With its cover open, a switch must not be turned on, so this sprung lever blocks the handle's crank until the shut cover holds it back. It rocks on an 8 mm pin, in a space 3.3 mm wide. From that pin's axis, the shut cover's inner face is 15.5 mm in front; the crank's axis is 33 mm behind and 32 mm above, and at off the crank's horn has its front edge 15 mm behind the pin, starts 1.5 mm above it, and sweeps forwards on a 35.4 mm radius. A 6 mm spring giving 11 N pushes rearwards and 20 degrees upwards along a line 15 mm below the pin, from a seat 14 mm forward to the lever 4 mm rearward; along that line a rest lies 16 mm to the rear and the seat's finger ends 8.5 mm forward. The handle can put 13 N·m on the crank. On the way to off the contacts open 22 degrees before the handle's stop, and friction can hold it there; on the way to on they close only after 62 degrees from off. 2,000 a year.

The blocking force is 13 N·m / 27 mm = 480 N, far more than a small spring could resist. I therefore use the lever as a strut. When it is raised, the horn pushes almost straight at the pin and squeezes the strut instead of turning it. Averaged over the strut's 6.3 x 3 mm end that is 25 MPa.

The strut reaches 14.5 mm from the pin. Raised by 20 degrees, it stops the horn 58 degrees from off, once the horn is turned back as I ask below. Lowered, its corner is 37 mm from the crank's axis and clears the horn's sweep by 1.6 mm.

A toe 21 mm above the pin touches the shut cover. It follows the opening cover for about 6.5 mm, and by then the strut is fully up. Pressing the toe on purpose still defeats it.

A horn that stands at the strut from off, as the brief places it, would let a handle left short of off defeat it too. More than about 1 degree short, that horn is already over the strut or past it, and the handle can stay 22 degrees short with the contacts open. I therefore ask the crank's designer to turn both horns back by 56 degrees, against the stroke to on, and the stop plate's designer to turn the tab between them by as much. The plate's rear lower corner must be cut back for the tab's bend, and the tab then passes the arc housing with 2 mm to spare.

The horn then reaches the strut only at 56 degrees, so the open cover bars on from every place short of about 57, and the contacts close only after 62. On the way back to off the horn's underside presses the strut down and passes. A handle held or balanced between 57 and 62 degrees while the cover is opened would still get past.

On its new way the horn would run 0.9 mm into the upright of the spring's seat. I ask that seat's designer to cut 8 mm off the upright's rear end, above its foot, which leaves 2.6 mm of clearance. Until the crank, the stop plate and the seat are all changed, this pawl must not go into a switch.

Below the pin an arm takes the spring, with a finger inside the coil. Its rear edge meets the rest when the strut is up.

Flat 3 mm S355, laser-cut and zinc plated, needs no fold. The bore is 8.4 mm.

The model, in build123d:

```python
"""Pawl. The shut cover holds its toe back. With the cover open its strut rises in front of the crank's horn and bars ON."""

from math import cos, radians, sin
from build123d import *

def polar(r, angle):
    return r * cos(radians(angle)), r * sin(radians(angle))


T = 1.5
PLATE = 3
HUB_Y = 50
HUB_D = 36
PIN = 8
PLAY = 0.4
PAWL_Y = 17
PAWL_SWING = 20
PAWL_SPARE = 5
PAWL_TURN = -70
LEVER_R = 8
SPRING_ARM = 15
SPRING_BASE = -14
SPRING_TOP = 4
LEVER_BACK = 16
NIB = 5.5


def rect(x0, x1, y0, y1):
    return [(x0, y0), (x1, y0), (x1, y1), (x0, y1)]


def outline(points, r=0):
    """A polygon with its corners rounded."""
    with BuildSketch() as s:
        Polygon(*points)
        if r:
            fillet(s.vertices(), r)
    return s.sketch


def sprung_arm(swing):
    """A lever's eye and the arm over its spring; the nib meets the seat's after the swing."""
    tip = (SPRING_BASE + NIB + (SPRING_ARM + 1.5) * sin(radians(swing))) / cos(radians(swing))
    with BuildSketch() as s:
        SlotCenterPoint((0, (LEVER_BACK - LEVER_R) / 2), (0, 0), 2 * LEVER_R)
        add(outline(rect(0, SPRING_ARM + 9, SPRING_TOP, LEVER_BACK)))
        add(outline(rect(SPRING_ARM - 1.5, SPRING_ARM + 1.5, tip, SPRING_TOP)))
    return s.sketch


# the raised strut stops the crank's horn 58 degrees from OFF, once the horn is turned back by 56
toe, strut = Vector(T + 4 - PAWL_Y, 21), HUB_Y - HUB_D / 2 - 0.5 - PAWL_Y
with BuildPart() as p:
    with BuildSketch():
        add(sprung_arm(PAWL_SPARE), rotation=PAWL_TURN)
        add(outline([(0, LEVER_R), (strut, 0), polar(strut, -PAWL_SWING - 5), (LEVER_BACK, -10), (LEVER_BACK, -30), (-LEVER_R, -30)]),
            mode=Mode.INTERSECT)
        Circle(LEVER_R)
        SlotCenterPoint(toe / 2, toe, 8)
        Circle((PIN + PLAY) / 2, mode=Mode.SUBTRACT)
    extrude(amount=PLATE / 2, both=True)

result = p.part
```
